Motor cables climb inside a channel-shaped upright of a benchtop machine. The channel is open on its outer side and needs a cover. Distances across are from the machine's centreline.
- Upright: 125 mm front to back, from 182 to 207 mm out. Its web, 182 to 194 mm out, is solid over the full 125 mm and can take threads in its front and rear edges.
- Height between the deck and the beam above: 372 mm.
- Clipped cables stand up to 206.4 mm out and must not be touched.
- The machine's base ends 210 mm out; the cover may not stand beyond it.
- The cover goes on last, from the side, with the cables already in place, and comes off for service.
- No load except handling. The machine weighs about 40 kg and is hoisted by two eye bolts in the beam, so weight counts.
- Make 300 a year.

A U-shaped sheet slides on from the side and needs no access to the cables. It is 128 mm wide outside and 125 mm inside, so its flanges lie against the upright's front and rear edges and locate it.

The back is flush with the base at 210 mm. In 1.5 mm sheet its inner face is at 208.5 mm, which leaves 2.1 mm to the cables. The flanges are 27 mm deep and end 1 mm short of the upright's inner face. The length of 371.6 mm leaves 0.2 mm at deck and beam.

Three M4 screws go through each flange into the solid web, which keeps the outer face plain. The two folds stiffen the long edges.

The material is 5052-H32, laser cut, folded and powder coated. The blank is about 177 x 372 x 1.5 mm and weighs 0.26 kg. In steel it would be 0.78 kg.

The model, in build123d:

```python
"""Right column cover. x = 0 is the middle of the upright's web, 188 mm out from the machine's centreline; y = 0 is the upright's middle, front to back; z = 0 is the deck.
COLUMN_SCREW_Z counts from the bench, 180 mm below the deck."""

import math
from build123d import *

RIGHT = (1, 0, 0)
BACK = (0, 1, 0)
SIDES = (-1, 1)
CUT = Mode.SUBTRACT
SHEET = 1.5
SEAM = 0.2
BASE_W = 420
DECK_Z = 180
COLUMN_X = 188
COLUMN_Y = 359
COLUMN_L = 125
COLUMN_H = 372
COLUMN_COVER_W, COLUMN_SCREW_Z = 27, (291, 417, 543)
SHELF_T = 10
SHELF_Z = 223
SHELF_BOLT_Y = (322.5, 395.5)
SHELF_BOLT_DROP = 10
SHELF_SPACER_D = 16
SCREW_KINDS = {
    "Cap": ("ISO4762", {2.5: (4.5, 2.5, 2), 3: (5.5, 3, 2.5), 4: (7, 4, 3), 5: (8.5, 5, 4), 6: (10, 6, 5), 8: (13, 8, 6)}),
    "Button": ("ISO7380", {3: (5.7, 1.65, 2), 4: (7.6, 2.2, 2.5)}),
    "Pan": ("ISO7045", {3: (5.6, 2.4, 3), 4: (8, 3.1, 4.4)}),
    "Sunk": ("ISO10642", {3: (6.72, 1.86, 2), 4: (8.96, 2.48, 2.5)}),
    "Set": ("ISO4026", {3: (3, 0, 1.5), 4: (4, 0, 2)}),
    "Dog": ("ISO4028", {3: (3, 0, 1.5)}),
}
CLEARANCE = {2.5: 2.9, 3: 3.4, 4: 4.5, 5: 5.5, 6: 6.6, 8: 9}
COUNTERBORE = {2.5: 5, 3: 6, 4: 8, 5: 10, 6: 11, 8: 15}


def facing(point, way, across=None):
    """A place at point whose z runs along way."""
    return Plane(origin=point, x_dir=across or (BACK if abs(tuple(way)[0]) > 0.9 else RIGHT), z_dir=way).location


COLUMNS_AT = [Pos(s * COLUMN_X, COLUMN_Y, DECK_Z) for s in SIDES]
SHELF_SPACERS_AT = [facing((-BASE_W / 2, y, SHELF_Z - SHELF_T - SHELF_BOLT_DROP), RIGHT) for y in SHELF_BOLT_Y]


class Screws:
    """Like screws at spots on faces whose z points to the heads. grip: from the face to the thread or nut; sink: depth of the counterbore."""
    placed = {}

    def __init__(self, kind, d, length, faces, spots, grip, sink=0, clinch=False, insert=False):
        self.kind, self.d, self.length, self.grip, self.sink = kind, d, length, grip, sink
        self.faces = [face * Pos(x, y) for face in (faces if isinstance(faces, list) else [faces]) for x, y in spots]
        self.names = self.enter(f"{kind} screw M{d}x{length}", [face * Pos(0, 0, -sink) for face in self.faces])
        self.nuts = self.enter(f"Clinch nut M{d}", [face * Pos(0, 0, -grip) * Rot(180, 0, 0) for face in self.faces]) if clinch else []
        self.inserts = self.enter(f"Insert M{d}", [face * Pos(0, 0, -grip) for face in self.faces]) if insert else []

    def enter(self, piece, places):
        there = self.placed.setdefault(piece, [])
        there += places
        return [f"{piece}-{k + 1}" for k in range(len(there) - len(places), len(there))]


ONE = [(0, 0)]
COLUMN_COVER_SCREWS = Screws("Pan", 4, 8, [facing((a * COLUMN_X, COLUMN_Y + b * (COLUMN_L / 2 + SHEET), z), (0, b, 0)) for a in SIDES for b in SIDES for z in COLUMN_SCREW_Z], ONE, SHEET)


def span(size):
    return size if isinstance(size, tuple) else (-size / 2, size / 2)


def boss(d, z, spots=ONE, mode=Mode.ADD, on=Pos()):
    z0, z1 = sorted(span(z))
    with Locations(*[place * Pos(x, y, (z0 + z1) / 2) for place in (on if isinstance(on, list) else [on]) for x, y in spots]):
        Cylinder(d / 2, z1 - z0, mode=mode)


def bore(d, z, spots=ONE, on=Pos()):
    boss(d, z, spots, CUT, on)


def folded(plane, points, t, along, radii=None):
    """Bent sheet. One face runs through points and the metal lies to its left; inside radii are t unless given."""
    corners = [Vector(*p) for p in points]
    ways = [(b - a).normalized() for a, b in zip(corners, corners[1:])]
    lefts = [Vector(-w.Y, w.X) for w in ways]
    edges = [Edge.make_line(corners[k], corners[k] + lefts[k] * t) for k in (0, -1)]
    for depth in (0, t):
        here = corners[0] + lefts[0] * depth
        for k, inside in enumerate(radii or [t] * (len(points) - 2)):
            turn = math.atan2(ways[k].cross(ways[k + 1]).Z, ways[k].dot(ways[k + 1]))
            hand, radius = math.copysign(1, turn), inside + t * (turn > 0)
            centre = corners[k + 1] - ways[k] * radius * math.tan(abs(turn) / 2) + lefts[k] * hand * radius
            a, b, c = [centre - left.normalized() * (hand * radius - depth) for left in (lefts[k], lefts[k] + lefts[k + 1], lefts[k + 1])]
            edges += [Edge.make_line(here, a), Edge.make_three_point_arc(a, b, c)]
            here = c
        edges.append(Edge.make_line(here, corners[-1] + lefts[-1] * depth))
    start, end = sorted(span(along))
    extrude(plane.offset(start) * Face(Wire.combine(edges, 1e-6)[0]), amount=end - start, dir=plane.z_dir)


def seen_from(at, places):
    return [at.inverse() * place for place in places]


def clearance_holes(at, *fastenings):
    """Through holes, with their counterbores or countersinks, in the piece that stands at at."""
    for screws in fastenings:
        faces = seen_from(at, screws.faces)
        bore(CLEARANCE[screws.d], (-screws.grip, 0), on=faces)
        if screws.sink:
            bore(COUNTERBORE[screws.d], (-screws.sink, 0), on=faces)
        if screws.kind == "Sunk":
            head = SCREW_KINDS["Sunk"][1][screws.d][0] / 2
            with Locations(*faces):
                Cone(0, head, head, align=(Align.CENTER, Align.CENTER, Align.MAX), mode=CUT)


side = 1

out, half = side * (BASE_W / 2 - COLUMN_X), side * (COLUMN_L / 2 + SHEET)
edge = out - side * COLUMN_COVER_W
with BuildPart() as cover:
    folded(Plane.XY, [(edge, -half), (out, -half), (out, half), (edge, half)], SHEET, (SEAM, COLUMN_H - SEAM))
    clearance_holes(COLUMNS_AT[side > 0], COLUMN_COVER_SCREWS)
    if side < 0:
        bore(SHELF_SPACER_D + 1, (0, SHEET), on=seen_from(COLUMNS_AT[0], SHELF_SPACERS_AT))

result = cover.part
```
